The electronics on a hanging goods carrier lie under a tent-shaped plastic lid. Staff want to see the battery and the board without opening it, so both sides of the roof have an opening. Design one window that closes either.

Each side has two slopes, which meet at a bend of about 30 degrees; underneath, the bend has a 12.5 mm radius. From the bend line, along the underside:
- The larger opening reaches 34.6 mm down the steep slope and 44.6 mm up the flat one, and 98 mm to each side. The other opening lies within these limits.
- The window may reach 45 mm down, 55 mm up, and 103 mm to each side.

It is fixed from below, must keep out rain, and must not shatter if the lid is dropped. 40 a year.

Clear PET, 1 mm thick, is tough enough not to splinter and bends when warm. The pane is laser-cut flat, then bent hot over a simple form. At 40 a year that needs no mould.

The single bend follows the roof: its outer radius is 12.5 mm, so the pane lies flat against the lid's underside on both slopes. It reaches 39 mm down and 49 mm up from the bend line, and 101 mm to each side. That leaves a rim of about 4 mm above and below the larger opening and 3 mm at its sides, where the pane is glued in.

A rectangle that covers the larger opening covers the other one too, so one piece serves both sides.

The model, in CadQuery:

```python
"""Lid pane, drawn in its place under the roof. The origin is the middle of the lid's foot, z up; the bend line runs along y at x = 76, z = 33, where the roof's outer slopes would meet."""

import cadquery as cq

Y = cq.Vector(0, 1, 0)
LID_TOP = 45
LID_T = 1.5
PANE_T = 1
LID_SLOPE, LID_BEND = [(125, -10), (76, 33), (18, LID_TOP)], 14

eave, knee, ridge = (cq.Vector(x, 0, z) for x, z in LID_SLOPE)
down = (eave - knee).normalized()
up = (ridge - knee).normalized()
inward = (down + up).normalized()


def slope(wall):
    """The pane's lower end, bend corner and upper end, one wall inside the roof's outer slopes."""
    return [
        knee + down * 39 + Y.cross(down) * wall,
        knee + inward * (wall / inward.cross(down).Length),
        knee + up * 49 + up.cross(Y) * wall,
    ]


outer, inner = slope(LID_T), slope(LID_T + PANE_T)
pane = (
    cq.Workplane("XZ")
    .polyline([(p.x, p.z) for p in outer + inner[::-1]])
    .close()
    .extrude(101, both=True)
)

# both sides of the bend share one axis
for corner, wall in ((inner[1], LID_T + PANE_T), (outer[1], LID_T)):
    pane = (
        pane.edges("|Y")
        .edges(cq.selectors.NearestToPointSelector(corner.toTuple()))
        .fillet(LID_BEND - wall)
    )

result = pane
```
